This lid closes the battery bay in the belly of a 1/16 radio-controlled tank. Customers open it at home. Positions in mm: x rearward, y to the right, z up from the ground.
- Recess: x -13.25 to 125.25, y -41.75 to 16.75, z 27.8 to 29.6. A round-ended bay 12.5 wide runs forward to x -25.75 on y -12.5.
- M3 threaded insert at x -19.5, y -12.5, lower face at z 31.6, above a 9.6 cup. The M3 x 8 pan head is 5.6 across and 2.4 high.
- Behind the bay, two gaps 8.6 wide at y -27.5 and 2.5 open from x 121 to 125.25. The floor behind them has its top at z 32.
- Inside the bay: x -7.2 to 119.2, y -39.2 to 14.2. A board cover lies at z 32.9. Its four screw heads, 4.2 across, hang down to z 31.1: at x -2 on y -33.5 and 8.5, and at x 43 on y -33.5 and -6.
- An 88 g pack with round sides, 37 wide and 18.6 high, rests on the lid, centred on y -20.2. A rib under the bay's roof faces its right side at y -1.3, from z 36.7 up. It mustn't slide sideways in the post.
- Nothing below z 27.8. 20,000 a year.

One screw and two hooks hold the lid, so there is only one thing to undo. The hooks go in first, with the lid tilted, and reach 1.35 mm over the floor behind the bay. They stand beyond the lid's rear edge, with nothing beneath them, so an ABS moulding comes out of a mould that opens straight. Their flanks lean 3 degrees, because the mould's halves close on each other there.

The plate is 1.8 mm thick and fills the recess flush, with 0.25 mm of gap all round. At the front a boss rises 3.8 mm to meet the insert. A counterbore 2.4 deep sinks the screw's head level with the belly and leaves 1.4 mm under it.

Three ribs, 1.2 thick and 3 high, stiffen the 138 mm length. Two of them stand either side of the pack's rounded underside, about 1 mm away. They don't hold it: the bay's left wall and the rib under its roof are only about 0.5 mm from the pack's sides, and stop it first. The tops of the lid's ribs stay 0.3 mm below the board cover, and the middle one passes the nearest screw head by 0.7 mm.

The part in CadQuery (millimetres):

```python
"""Battery hatch."""

from math import radians, tan
import cadquery as cq

DRAFT = 0.6  # on moulded walls
LEAN = tan(radians(DRAFT))
SHUT_OFF = 3  # on faces where the halves of a mould close on each other
WALL = 2.0
PLAY = 0.2  # between the hooks and the floor under them
CLEAR = 3.2
BELLY_Z = 30.0
PANEL_Z = 27.8
FLOOR_Z = BELLY_Z + WALL
BAY_X0 = -9.0
BAY_X1 = 121.0
BAY_Y = -12.5
HATCH_X0 = -13.0
HATCH_X1 = 125.0
HATCH_W = 58.0
HATCH_T = 1.8
HATCH_SCREW_X, HATCH_CUP_Z, TONGUE_Y, TONGUE_W, TONGUE_L = -19.5, 31.6, 15.0, 8.0, 1.6
HATCH_RIB, HATCH_RIB_YS = (1.2, 3.0), (BAY_Y - 25.6, -2.6, BAY_Y + 25.6)  # the pack lies between the first two


def taper(x, y, z, d, length):
    """A drafted boss that is d across at its foot and narrows along z."""
    return cq.Workplane(obj=cq.Solid.makeCone(d / 2, d / 2 - length * LEAN, length, cq.Vector(x, y, z)))


def tongue_section(z0, z1, x):
    """A tongue's leaning flanks, between two heights."""
    half = [(TONGUE_W / 2 - (z - PANEL_Z - HATCH_T) * tan(radians(SHUT_OFF)), z) for z in (z0, z1)]
    return cq.Workplane("YZ", origin=(x, 0, 0)).polyline(half + [(-y, z) for y, z in half[::-1]]).close()


def hatch_tongue():
    """Hooks over the floor behind the bay."""
    foot, hook, top = PANEL_Z + HATCH_T, FLOOR_Z + PLAY, FLOOR_Z + 1.8
    profile = [
        (HATCH_X1 - TONGUE_L, foot),
        (HATCH_X1, foot),
        (HATCH_X1, hook),
        (HATCH_X1 + TONGUE_L, hook),
        (HATCH_X1 + TONGUE_L, top),
        (HATCH_X1 - TONGUE_L + 0.2, top),
    ]
    tongue = cq.Workplane("XZ").polyline(profile).close().extrude(TONGUE_W, both=True)
    return tongue.intersect(tongue_section(foot, top, HATCH_X1).extrude(2 * TONGUE_L, both=True))


hatch = (
    cq.Workplane("XY", origin=((HATCH_X0 + HATCH_X1) / 2, BAY_Y, PANEL_Z))
    .rect(HATCH_X1 - HATCH_X0, HATCH_W)
    .extrude(HATCH_T)
)
hatch = hatch.union(
    cq.Workplane("XY", origin=(HATCH_SCREW_X + 5, BAY_Y, PANEL_Z)).slot2D(10 + 12, 12).extrude(HATCH_T)
)
hatch = hatch.union(taper(HATCH_SCREW_X, BAY_Y, PANEL_Z, 9.1, HATCH_CUP_Z - PANEL_Z))
hatch = (
    hatch.faces("<Z")
    .workplane(origin=(HATCH_SCREW_X, BAY_Y, PANEL_Z))
    .cboreHole(CLEAR, 6.2, 2.4, depth=5)
)

for y in HATCH_RIB_YS:
    hatch = hatch.union(
        cq.Workplane("XY", origin=((BAY_X0 + BAY_X1) / 2, y, PANEL_Z + HATCH_T))
        .rect(BAY_X1 - BAY_X0 - 8, HATCH_RIB[0])
        .extrude(HATCH_RIB[1], taper=DRAFT)
    )

for y in (BAY_Y - TONGUE_Y, BAY_Y + TONGUE_Y):
    hatch = hatch.union(hatch_tongue().translate((0, y, 0)))

result = hatch
```
